Screw cap for a polypropylene sample vial, worked by the fingertips of one gloved hand, often from above. A million are needed each year.

Heights are from the shoulder on the vial's neck, which is 12.4 mm across:
- Outside thread 11.9 x 1.5, 0.4 deep, ending at 5.55.
- Sealing rim at 7.3, from 9.5 inside to 10.9 outside.
- The cap's top must lie between 12.3 and 13.3, and the cap may be 13.5 across at most.

Other requirements:
- Carry a bought silicone O-ring, 8.5 x 1, that stays in the cap when it is off. The rim must squeeze it by 15 to 25%, however hard the cap is turned, up to 0.3 N m.
- Take a colour disc 7.5 mm across on top.
- Touches the sample; -90 to 121 °C; sterile, single use.

The cap is of medical polypropylene like the vial, so the two shrink alike in the cold.

The ring sits round a short plug, in a groove 8.8 across that stretches it 3.5%. A 9.1 bead below keeps it there. Its seat is 8.05 above the cap's mouth: with the mouth 0.05 off the vial's shoulder the ring is pressed to 0.8 mm, or 20%. Turning harder lands the mouth on the shoulder at 25%.

The cap is injection moulded on an unscrewing core, so nothing above the thread may be wider than its 11.1 crests; the ring's outer wall keeps to that. The plug is hollow, with a 0.8 wall, so the bead can spring inward once the centre pin has drawn.

Sixty shallow flutes give grip within 13.5 mm. They are only 0.12 deep, which leaves 0.62 of skirt at the thinnest point behind the thread. The crown is recessed 8.8 across for the disc, which also avoids a thick lump there.

The part in CadQuery (millimetres):

```python
"""Cap, mouth down at z = 0, which lies STOP_GAP above the vial's shoulder when closed.

VIAL_H (the sealing rim) and SHOULDER_Z are heights from the vial's foot.
"""

from math import radians, tan
import cadquery as cq

DRAFT = 0.5
VIAL_H = 43
SHOULDER_Z = 35.7
THREAD_D = 11.9
THREAD_DEPTH = 0.4
CREST_D = THREAD_D - 2 * THREAD_DEPTH  # clear bore of the cap's thread
CAP_D, CAP_H, CAP_RIM_H = 13.5, 13, 1  # the smooth rim at the mouth lies level with the ribs
CROWN_D, CROWN_H, CAP_EDGE_R, RECESS_D = 12, 1.6, 0.5, 8.8
FLUTES, FLUTE_R, FLUTE_DEPTH = 60, 0.35, 0.12
RING_CORD = 1
SQUEEZE = 0.2
STOP_GAP = 0.05  # a harder turn lands the cap's mouth on the vial's shoulder, at 25% squeeze
GROOVE_D, GROOVE_H = 8.8, 0.8  # the ring's room, 84% full: from this groove behind the plug's bead out to a smooth wall in line with the crests
PLUG_D, PLUG_L, PLUG_WALL, CAP_FLOOR, CAP_CHAMFER = 9.1, 1.5, 0.8, 1.5, 0.2  # the plug ends above the thread
CAP_Z = SHOULDER_Z + STOP_GAP
SEAT_Z = VIAL_H + RING_CORD - SQUEEZE - CAP_Z  # the ring's seat, from the cap's mouth
PLUG_Z = SEAT_Z - PLUG_L
CAP_THREAD_TOP = PLUG_Z - CAP_CHAMFER


def slope(height, angle=DRAFT):
    return height * tan(radians(angle))


shoulder_z, floor_z, bead_z, hollow_r = CAP_H - CROWN_H, SEAT_Z + CAP_FLOOR, SEAT_Z - GROOVE_H, PLUG_D / 2 - PLUG_WALL
section = (
    cq.Sketch()
    .polygon([
        (THREAD_D / 2, 0), (CAP_D / 2, 0), (CAP_D / 2 - slope(shoulder_z), shoulder_z),  # skirt
        (CROWN_D / 2, shoulder_z), (CROWN_D / 2 - slope(CROWN_H), CAP_H),  # crown
        (RECESS_D / 2, CAP_H), (RECESS_D / 2 - slope(CAP_H - floor_z), floor_z), (0, floor_z),  # recess for a colour disc
        (0, SEAT_Z), (hollow_r - slope(PLUG_L), SEAT_Z), (hollow_r, PLUG_Z),  # plug
        (PLUG_D / 2 - CAP_CHAMFER, PLUG_Z), (PLUG_D / 2, PLUG_Z + CAP_CHAMFER),
        (PLUG_D / 2, bead_z - CAP_CHAMFER), (GROOVE_D / 2, bead_z), (GROOVE_D / 2, SEAT_Z - CAP_CHAMFER), (PLUG_D / 2, SEAT_Z),  # bead and ring groove
        (CREST_D / 2 - slope(PLUG_L), SEAT_Z), (CREST_D / 2, PLUG_Z), (THREAD_D / 2, CAP_THREAD_TOP),  # gland and thread
        (THREAD_D / 2, 0),
    ])
    .vertices(">Y").fillet(CAP_EDGE_R).reset()
    .vertices(cq.selectors.NearestToPointSelector((CAP_D / 2, shoulder_z, 0))).fillet(CAP_EDGE_R).reset()
    .vertices(cq.selectors.NearestToPointSelector((RECESS_D / 2, floor_z, 0))).fillet(CAP_EDGE_R).reset()
)
cap = cq.Workplane("XZ").placeSketch(section).revolve(360, (0, 0, 0), (0, 1, 0))

# Grip flutes, shallow vees that follow the draft
flute_x = CAP_D / 2 - slope(CAP_RIM_H) - FLUTE_DEPTH + FLUTE_R
vee = cq.Workplane("XY", origin=(flute_x, 0, CAP_RIM_H)).polygon(6, 2 * FLUTE_R).val()
flute = cq.Solid.extrudeLinear(vee, [], cq.Vector(-slope(CAP_H), 0, CAP_H))
flutes = (
    cq.Workplane("XY")
    .polarArray(0, 180 / FLUTES, 360, FLUTES)
    .eachpoint(lambda loc: flute.moved(loc))
)

result = cap.cut(flutes)
```
